- Covers the foam nose of a 41 g model aircraft and takes the first knock when it flies into something.
- Datum: the flat foam shoulder behind the cap, square to the nose's axis.
- A round foam spigot stands forward from it. Its radius is 11.9 mm at the shoulder, 10.5 mm at 8.5 mm, 8.2 mm at 18 mm and 5.0 mm at 27.5 mm. Its rounded end is at 30 mm.
- Behind the shoulder the body is 24.6 mm wide.
- The cap stays on for good.
- Worst case: head-on at 8 m/s, which is 1.3 J. It may touch people, so no hard point.
- Outdoors, on grass and damp ground.
- Weight in the nose helps the balance, but the whole aircraft is over its mass target.
- 200,000 a year.

A hard tip would pass the blow to the foam and could hurt someone, so the cap is soft rubber, pressed between a cavity and a core that part at the rim.

The skin is 0.95 mm thick and follows the spigot with 0.05 mm left for glue, over its whole side. The tip is solid for about 3 mm. Behind it stays a gap of some 3.4 mm before the spigot's end, so the tip can give before it bears on the foam.

Outside and inside both widen all the way to the rim, so cavity and core draw off without an undercut. Over the last 2.5 mm the rim flares to 26.6 mm across. It stands about 1 mm proud of the body on each side and hides the glue joint. The cap is 36.5 mm long.

CAD program (FreeCAD, mm):

```python
"""Nose cap. The origin is its tip, and z runs aft along the nose's axis; the foam shoulder, the brief's datum, is at z = 36.5."""

import math

import FreeCAD as App
import Part
from FreeCAD import Vector

CAP = [(1.3, 2.2), (9, 6), (18.5, 9.2), (28, 11.5), (36.5, 12.9)]
CAP_LENGTH = CAP[-1][0]
CAP_LIP, CAP_LIP_L = 0.4, 2.5  # the rim flares
CAP_WALL = 0.95
CAP_HOLLOW_FROM = 4.5


def at(rows, x):
    """The values of a table at x, on curves that pass through its rows and never overshoot them."""
    rates = [[(v - u) / (b[0] - a[0]) for u, v in zip(a[1:], b[1:])] for a, b in zip(rows, rows[1:])]
    slopes = [rates[0], *([2 * p * q / (p + q) if p * q > 0 else 0 for p, q in zip(a, b)] for a, b in zip(rates, rates[1:])), rates[-1]]
    k = min(max(sum(r[0] <= x for r in rows) - 1, 0), len(rows) - 2)
    h = rows[k + 1][0] - rows[k][0]
    t = (x - rows[k][0]) / h
    return [(1 + 2 * t) * (1 - t) ** 2 * a + t * (1 - t) ** 2 * h * p + t * t * (3 - 2 * t) * b + t * t * (t - 1) * h * q
            for a, b, p, q in zip(rows[k][1:], rows[k + 1][1:], slopes[k], slopes[k + 1])]


def steps(first, last, count):
    return [first + (last - first) * k / count for k in range(count + 1)]


def nose_section(wall, first, last):
    """Half the nose, wall inside the cap's skin, between two distances from its tip, with a round end."""
    points = [Vector(at(CAP, z)[0] - wall, 0, z) for z in steps(first, last, 6)]
    depth = CAP[0][0] * points[0].x / CAP[0][1] if wall == 0 else points[0].x / 2
    tip = Vector(0, 0, first - depth)
    radius = (points[0].x ** 2 + depth ** 2) / (2 * depth)
    half = math.atan2(points[0].x, radius - depth) / 2
    middle = tip + Vector(radius * math.sin(half), 0, radius * (1 - math.cos(half)))
    curve = Part.BSplineCurve()
    curve.interpolate(points)
    side = curve.toShape()
    end = Part.Arc(tip, middle, points[0]).toShape()
    return Part.Face(Part.Wire([end, side, *Part.makePolygon([points[-1], Vector(0, 0, last), tip]).Edges]))


def revolved(face):
    return face.revolve(Vector(0, 0, 0), Vector(0, 0, 1), 360)


cap = revolved(nose_section(0, CAP[0][0], CAP_LENGTH))
lip = Part.makeCone(at(CAP, CAP_LENGTH - CAP_LIP_L)[0] - 0.1, CAP[-1][1] + CAP_LIP, CAP_LIP_L,
                    Vector(0, 0, CAP_LENGTH - CAP_LIP_L))
cap = cap.fuse(lip).removeSplitter()
cap = cap.cut(revolved(nose_section(CAP_WALL, CAP_HOLLOW_FROM, CAP_LENGTH + 1)))

result = cap
Part.show(result)
```
